In a robot hand's palm, one wheel drives the middle joints of three fingers through spring couplings on a common shaft. Design that shaft; three are made a year.

Heights are from the floor under its lower end.
- The drive wheel has a 3 mm D bore and sits from 0.2 to 5.6 mm.
- Ball bearings of 3 mm bore are at 6 to 8 and 63.5 to 65.5 mm; a plain bush is at 85.5 to 89.5 mm.
- Two collars carry the couplings. Each has two M2 set screws, at right angles, at 25.7 and 48.7 mm.
- Pulleys and a fourth finger's wheel run loose on the shaft.
- Torque is 0.48 N m from the wheel. One tendon may pull sideways with 45 N at 37.2 mm.
- It must come out by hand, lengthwise, for service.

Since the shaft has to slide out through every bearing and pulley, it keeps one diameter all the way: 2.99 mm, a hand fit in 3 mm bores, and 89.3 mm long.

The sideways pull settles the material. With 45 N on the 57.5 mm span between the bearings, the moment is 45 × 30.2 × 27.3 / 57.5 = 0.65 N m, or about 245 MPa, and it reverses as the shaft turns. The 0.48 N m of torque adds 91 MPa of shear in the full round, and about half as much again at a flat. Hardened 420 stainless bears this, and gives the loose pulleys a hard surface to run on.

The flats are cut while the steel is soft; hardening and grinding follow. One flat runs out at the lower end for the D bore. Two more, 3.2 mm long, lie under the collars' first set screws. There the screws' burrs stay below the round. The second screws bear on the hardened round, which they hardly mark, so the shaft still pulls out.

CAD program (CadQuery, mm):

```python
"""Cross shaft. z counts from its lower end, which stands 0.2 above the floor that the brief's heights count from."""

import cadquery as cq

PLAY = 0.1  # between faces that run on each other
SLIP = 0.01  # comes off a ground shaft, which is pushed through its bearings by hand
LEAD = 0.3  # lead-in chamfer
FLAT_L, FLAT_R = 3.2, 1  # length of a flat under a set screw; distance of every flat from the axis
PALM_FACE = 3.5
LANE = 1.2
FINGER_PITCH, LITTLE_Z = 23, 7
DIGITS = {"index": LITTLE_Z + 3 * FINGER_PITCH,
          "middle": LITTLE_Z + 2 * FINGER_PITCH,
          "ring": LITTLE_Z + FINGER_PITCH}
ROPE_Z = 8.2
FLANGE_T = 2.6
TAKE_UP_T = 2.2
HUB_H = 2
DOG_H = 2.1
COIL_ROOM = 2 * HUB_H + DOG_H + PLAY
COLLAR_T = round(FINGER_PITCH - 2 * (LANE + FLANGE_T + COIL_ROOM), 1)  # the little and the ring finger share one collar
COUPLING_L = LANE + FLANGE_T + COIL_ROOM + COLLAR_T  # from the collar's back to the middle between the lanes
BRIDGE_Z, BRIDGE_T = DIGITS["index"] + ROPE_Z + TAKE_UP_T + PLAY, 2.5
CROSS_SHAFT = 3
LOW_GEAR_Z = 3.1
TRAY_FLOOR = 1
LOW_END = TRAY_FLOOR + 2 * PLAY  # of the group's shaft and the cross shaft
CAP_H = 1.5


def under_screw(z):
    return z - FLAT_L / 2, z + FLAT_L / 2


LOW_FLAT = LOW_GEAR_Z + PALM_FACE + PLAY - LOW_END
length = BRIDGE_Z + BRIDGE_T + CAP_H - LOW_END
# as (from, to); all flats look to +x, and the one for a D bore runs out at an end
flats = [(-2, LOW_FLAT),
         *(under_screw(DIGITS[digit] + ROPE_Z - COUPLING_L + COLLAR_T / 2 - LOW_END) for digit in ("ring", "middle"))]

shaft = (
    cq.Workplane("XY")
    .circle((CROSS_SHAFT - SLIP) / 2)
    .extrude(length)
    .faces("<Z or >Z")
    .edges()
    .chamfer(LEAD)
)

for low, top in flats:
    shaft = shaft.cut(
        cq.Workplane("YZ", origin=(FLAT_R, 0, 0))
        .center(0, (low + top) / 2)
        .rect(10, top - low)
        .extrude(CROSS_SHAFT - FLAT_R)
    )

result = shaft
```
